Users of a climbing machine hold a level steel bar, 22 mm in diameter, of which 146 mm stands clear of its upright; the outer end is an open cut tube. This part gives an adult hand a comfortable, non-slip hold when wet with sweat, and covers that end. In hard use the hand pulls across the bar with 500 N downward or 335 N level, and less along it, so the part must neither slide off nor turn. It is fitted once, by hand or with compressed air, and 60,000 are used a year.

Soft rubber does the whole job in one piece: EPDM, compression moulded, pushed on without glue. The bore is 21.4 mm on the 22 mm bar, and this 0.6 mm of stretch over 130 mm of length is what resists sliding and turning.

A 33 mm outside diameter fills an adult hand better than the bare tube, and leaves a wall of 5.8 mm. The total length is 135 mm, enough for a broad hand, and leaves 16 mm of bar free beside the upright so that the grip can be pushed fully home.

Nine V grooves at 13 mm pitch, 1.2 mm deep and 6 mm wide, give the fingers an edge across the direction of slip and let sweat out from under the palm. At their roots 4.6 mm of rubber remains. The closed end is 5 mm thick with a 5 mm radius, so the cut tube can't hurt anyone.

The model, in CadQuery:

```python
"""Handle grip."""

import cadquery as cq

BAR = (22, 1.5)
GRIP_D = 33
GRIP_END = 5
GRIP_PITCH = 13
GRIP_GROOVE = 1.2
HANDLE_GRIP = 135


def soft_cap(d, length, end, bore):
    """Closed at z = 0 to end; the tube comes from below."""
    return (
        cq.Workplane("XZ")
        .moveTo(0, 0)
        .lineTo(bore / 2, 0)
        .lineTo(bore / 2, end - length)
        .lineTo(d / 2 - 1, end - length)
        .lineTo(d / 2, end - length + 1)
        .lineTo(d / 2, 0)
        .tangentArcPoint((d / 2 - end, end), relative=False)
        .lineTo(0, end)
        .close()
        .revolve(360, (0, 0, 0), (0, 1, 0))
    )


length = HANDLE_GRIP

r = GRIP_D / 2
groove = (
    cq.Workplane("XZ")
    .polyline([(r - GRIP_GROOVE, 0), (r + GRIP_GROOVE, 6), (r + GRIP_GROOVE, -6)])
    .close()
    .revolve(360, (0, 0, 0), (0, 1, 0))
)

piece = soft_cap(GRIP_D, length, GRIP_END, BAR[0] - 0.6)
for k in range(1, length // GRIP_PITCH):
    piece = piece.cut(groove.translate((0, 0, -k * GRIP_PITCH)))

result = piece
```
